When the slider of a linear actuator is drawn out of its beam, the 23 loaded balls in each side, 3 mm across and 0.11 g each, would fall from their open groove; this piece keeps them in, and must touch neither balls nor track while the slider works. In millimetres from the slider's middle and the balls' centre line, outward positive, the beam's track has a slit 1 wide that reaches to +2.55. The end caps' backs, with a bed 0.7 wide and 0.65 deep, lie at 41.6 along the row, and steel plates behind them, with 0.8 holes at −1.2, end at 44. Between cap and plate lies a rubber seal, squeezed from 2 to 1.6, with a 1.6 hole at −0.9. Grease is present, and the yearly need is 3,000.

Only the slit offers room outside the balls, so the retainer is a wire of 0.6 mm. Its centre runs 2 mm out from the balls' line. That leaves 0.2 mm to the balls, 0.25 mm to the slit's bottom and 0.2 mm to each side. With the slider out, the balls drop those 0.2 mm and rest on it. All 23 weigh 0.025 N and, over the 86.4 mm between the plates, bend the wire by about 0.2 mm; the play in the plates' holes adds 0.1 mm. A ball slips past only when the wire gives about 0.5 mm, so they stay in their groove.

At each end the wire turns inward across the cap's back, then outward along the row through the plate's hole, ending 0.4 mm beyond the plate. Cap and plate trap it, so it needs no fastening of its own.

304 wire bends cold to the 0.9 mm radius and doesn't rust. All four bends lie in one plane, which suits a simple wire bender.

The model, in OpenSCAD:

```openscad
// Ball retainer. A wire outside the loaded row; its ends cross the caps' backs and stand in the seal plates.

$fn = 96;

CAP_T = 6.6;
SEAL_T = 2;
SEAL_SQUEEZE = 0.4;
SEAL_PLATE_T = 0.8;
SEAL_PLATE_Z = CAP_T + SEAL_T - SEAL_SQUEEZE;
WIRE_D = 0.6;
WIRE_X = 2;
WIRE_TIP_X = -1.2;
WIRE_BEND_R = 0.9;
SLIDER_L = 70;
WIRE_LEG_Y = SLIDER_L / 2 + CAP_T - WIRE_D / 2;
WIRE_END_Y = SLIDER_L / 2 + SEAL_PLATE_Z + SEAL_PLATE_T + 0.4;

// A station is [x, y, angle of the path's left normal].
// side is 1 for a bend to the right, -1 for a bend to the left.
function bend(centre, side, from, to) =
    let (steps = $fn / 4)
    [for (i = [0 : steps])
        let (a = from + (to - from) * i / steps)
        [centre.x + side * WIRE_BEND_R * cos(a),
         centre.y + side * WIRE_BEND_R * sin(a),
         a]];

// Sweeps a round section of diameter d along stations in the XY plane.
module round_wire(stations, d) {
    n = $fn;
    last = len(stations) - 1;
    points = [
        for (s = stations, j = [0 : n - 1])
            let (a = 360 * j / n, u = d / 2 * cos(a))
            [s[0] + u * cos(s[2]), s[1] + u * sin(s[2]), d / 2 * sin(a)]
    ];
    sides = [
        for (i = [0 : last - 1], j = [0 : n - 1])
            let (k = (j + 1) % n)
            [i * n + k, i * n + j, (i + 1) * n + j, (i + 1) * n + k]
    ];
    start = [for (j = [0 : n - 1]) j];
    end = [for (j = [n - 1 : -1 : 0]) last * n + j];
    polyhedron(points, concat([start], sides, [end]), convexity = 4);
}

tip_bend_x = WIRE_TIP_X + WIRE_BEND_R;
tip_bend_y = WIRE_LEG_Y + WIRE_BEND_R;
leg_bend_x = WIRE_X - WIRE_BEND_R;
leg_bend_y = WIRE_LEG_Y - WIRE_BEND_R;

path = concat(
    [[WIRE_TIP_X, WIRE_END_Y, 0]],
    bend([tip_bend_x, tip_bend_y], -1, 0, 90),
    bend([leg_bend_x, leg_bend_y], 1, 90, 0),
    bend([leg_bend_x, -leg_bend_y], 1, 0, -90),
    bend([tip_bend_x, -tip_bend_y], -1, -90, 0),
    [[WIRE_TIP_X, -WIRE_END_Y, 0]]
);

round_wire(path, WIRE_D);
```
